The cloth seat of a camping stool pulls on the top of each tubular leg. This piece closes the tube and gives the cloth something smooth to bear on. Three per stool, 150,000 a year, used outdoors.

Datum: the centre of the tube's end, z up the tube, y toward its lower side as it leans outward.

- Tube: 19.05 mm outside, 15.05 mm bore. Its end is cut 39° off square and is longer on the +y side.
- A 4 mm blind rivet comes through the +y wall at z = -11 mm, turned 5.4° about z toward +x. Its set end is 5.6 mm wide inside the bore.
- The lining under the seat lies in a plane at 21° to the tube. It crosses the axis at z = 20.6 mm and rises toward +y. From there a 25 mm wide strip turns back down the tube's +y side.
- Load: 733 N from the strip, inward along the seat, or 367 N straight down.
- It must stay in place before the rivet is set.

The strip has to turn through about 159° without being cut. The head therefore fills the wedge between the seat's plane and the tube's lower side, and ends in a nose of 2.8 mm radius, 33 mm above the tube's end. It is as deep as the tube, so the strip runs straight from one onto the other, and 33 mm wide, which leaves 4 mm beyond each edge of the strip at the tube's end. The strip leans 4.4° toward +x as it climbs, so at the nose it leaves only about 1.5 mm on that side and 6 mm on the other, and its edges lie over the head's rounded corners.

The load passes through a slanted shoulder onto the tube's cut end. A 28 mm shank keeps the head from tilting. It is 15.15 mm across at the shoulder, 0.1 mm over the bore, and tapers by 0.7° a side so that it starts easily. A 6 mm slot, open at the shank's end, straddles the rivet.

PA6-GF30 is moulded in a plain two-part tool drawn along the shank. Hollows from below leave about 2 mm of skin over most of the head and a 9.4 mm bore in the shank. Two thick places remain: the nose, which is solid and 5.6 mm thick, and the 4.8 mm wall between the bore and the head's +y face. They cool last, so they set the moulding cycle and may sink or hold voids.

The model, in CadQuery:

```python
"""Top plug."""

from math import asin, atan, atan2, copysign, cos, degrees, radians, sin, tan
import cadquery as cq

LEAN, OFFSET, PIVOT_Z = 39, 19, 211
TUBE_D = 19.05
TUBE_WALL, LEG_TOP = 2, 246  # wall, and length above the pivot
DRAFT = 1
CORE_DRAFT = 0.5
PLAY = 0.4
PLUG_L, PLUG_BORE, PLUG_SLOT, PLUG_TIGHT, PLUG_DRAFT = 28, 9.4, 6, 0.1, 0.7  # shank, slotted to straddle the rivet
PAD_W, PAD_R, PAD_WALL, NOSE_R = 33, 7.5, 2, 2.8  # slanted head that the strip turns round
RIVET_AT = 235
CLOTH = 1
SEAT_Z = 376
SEAT_FOLDS = [(78, 0, 30, 55), (110, 0, 0, 0)]  # from the flat middle up to each corner


def pos(x=0, y=0, z=0):
    return cq.Location((x, y, z))


def rot(x=0, y=0, z=0):
    about_x = cq.Location((0, 0, 0), (1, 0, 0), x)
    about_y = cq.Location((0, 0, 0), (0, 1, 0), y)
    about_z = cq.Location((0, 0, 0), (0, 0, 1), z)
    return about_x * about_y * about_z


def step(run, skew, angle, radius):
    """How cloth goes on along x: a straight run, then a fold toward +z."""
    r = copysign(radius, angle)
    drift = -r * radians(angle) * tan(radians(skew))
    return pos(run, 0) * rot(z=skew) * pos(0, drift, r) * rot(y=-angle) * pos(z=-r) * rot(z=-skew)


def onto(place, target, radius):
    """The fold that lays cloth, going on from place, flat in the plane of target."""
    plane = cq.Plane(place.inverse * target)
    up = plane.zDir
    skew = atan(up.y / up.x)
    fold = degrees(skew), degrees(atan2(-up.x / cos(skew), up.z)), radius
    return (plane.origin - cq.Vector(*step(0, *fold).toTuple()[0])).dot(up) / up.x, *fold


LEG = pos(OFFSET, 0, PIVOT_Z) * rot(x=-LEAN)
FLOOR = rot(x=LEAN)  # as a leg sees it
TWIST = atan(OFFSET / (LEG_TOP * sin(radians(LEAN))))  # of the seat, so that its corners meet the leg tops
SEAT = pos(z=SEAT_Z) * rot(z=90 - degrees(TWIST))
FACING = rot(z=-degrees(atan(tan(TWIST) * cos(radians(LEAN)))))
CORNER = pos(z=LEG_TOP) * FACING * rot(y=degrees(asin(sin(TWIST) * sin(radians(LEAN))))) * rot(x=CORE_DRAFT)
TO_SEAT = (LEG * CORNER).inverse * SEAT
UNDER_SEAT = TO_SEAT * step(*SEAT_FOLDS[0]) * pos(z=-CLOTH)
PAD = pos(z=-LEG_TOP) * CORNER * UNDER_SEAT * pos(z=-CLOTH / 2)  # a plug's top, under the wear strip
BACK = pos(0, (TUBE_D + CLOTH) / 2) * rot(x=90) * rot(z=90)  # up the leg's outer side, from the tube's end
NOSE_AT = onto(BACK, UNDER_SEAT * rot(x=180), NOSE_R + CLOTH / 2)[0]


def above(place):
    """A block large enough to stand for all that is above a plane."""
    return cq.Workplane(cq.Plane(place)).box(400, 400, 400, centered=(True, True, False))


def drafted_block(width, depth, radius, height):
    """A rounded block from the shank's end up, with its nominal size at the tube's end."""
    grow = PLUG_L * tan(radians(CORE_DRAFT))
    outline = cq.Sketch().rect(width + 2 * grow, depth + 2 * grow).vertices().fillet(radius + grow)
    return (
        cq.Workplane(cq.Plane(FACING * pos(z=-PLUG_L)))
        .placeSketch(outline)
        .extrude(height, taper=CORE_DRAFT)
    )


def plug_cores():
    # a hollow each side of the shank, and one through it
    height = PLUG_L + NOSE_AT - NOSE_R
    hollows = drafted_block(PAD_W - 2 * PAD_WALL, TUBE_D - 2 * PAD_WALL, PAD_R - PAD_WALL, height)

    around = TUBE_D - 2 * TUBE_WALL + 2 * PLAY
    flare = 4 * PLUG_L * tan(radians(CORE_DRAFT))
    low, high = around - flare, around + flare
    sleeve = (
        cq.Workplane(cq.Plane(FACING * pos(z=-2 * PLUG_L)))
        .slot2D(2 * TUBE_WALL + low, low, 90)
        .workplane(offset=4 * PLUG_L)
        .slot2D(2 * TUBE_WALL + high, high, 90)
        .loft(ruled=True)
    )

    slope = tan(radians(CORE_DRAFT))
    bore = cq.Solid.makeCone(
        PLUG_BORE / 2 + PLUG_L * slope,
        PLUG_BORE / 2 - (height - PLUG_L) * slope,
        height,
        cq.Vector(0, 0, -PLUG_L),
    )

    top = RIVET_AT + PLUG_SLOT / 2 - LEG_TOP
    wide = PLUG_SLOT / 2 + PLUG_L * tan(radians(DRAFT))
    slot = (
        cq.Workplane(cq.Plane(FACING * rot(x=90)))
        .polyline([(-PLUG_SLOT / 2, top), (PLUG_SLOT / 2, top), (wide, top - PLUG_L), (-wide, top - PLUG_L)])
        .close()
        .extrude(-TUBE_D)
    )
    return hollows.cut(sleeve).union(bore).cut(above(PAD * pos(z=-PAD_WALL))).union(slot)


grip, taper = (TUBE_D + PLUG_TIGHT) / 2 - TUBE_WALL, tan(radians(PLUG_DRAFT))

head = (
    drafted_block(PAD_W - 2 * NOSE_R, TUBE_D - 2 * NOSE_R, PAD_R - NOSE_R, PLUG_L + 2 * NOSE_AT)
    .cut(above(PAD * pos(z=-NOSE_R)))
    .solids()
)
head = head.shell(NOSE_R).union(head)  # rounds every edge that the cloth meets

# the shank is tight all round at the slanted shoulder
shank = cq.Workplane(
    obj=cq.Solid.makeCone(
        grip - PLUG_L * taper,
        grip + grip * taper,
        PLUG_L + grip,
        cq.Vector(0, -grip * taper * tan(radians(LEAN)), -PLUG_L),
    )
).cut(above(PAD))

result = head.intersect(above(FLOOR)).union(shank).cut(plug_cores())
```
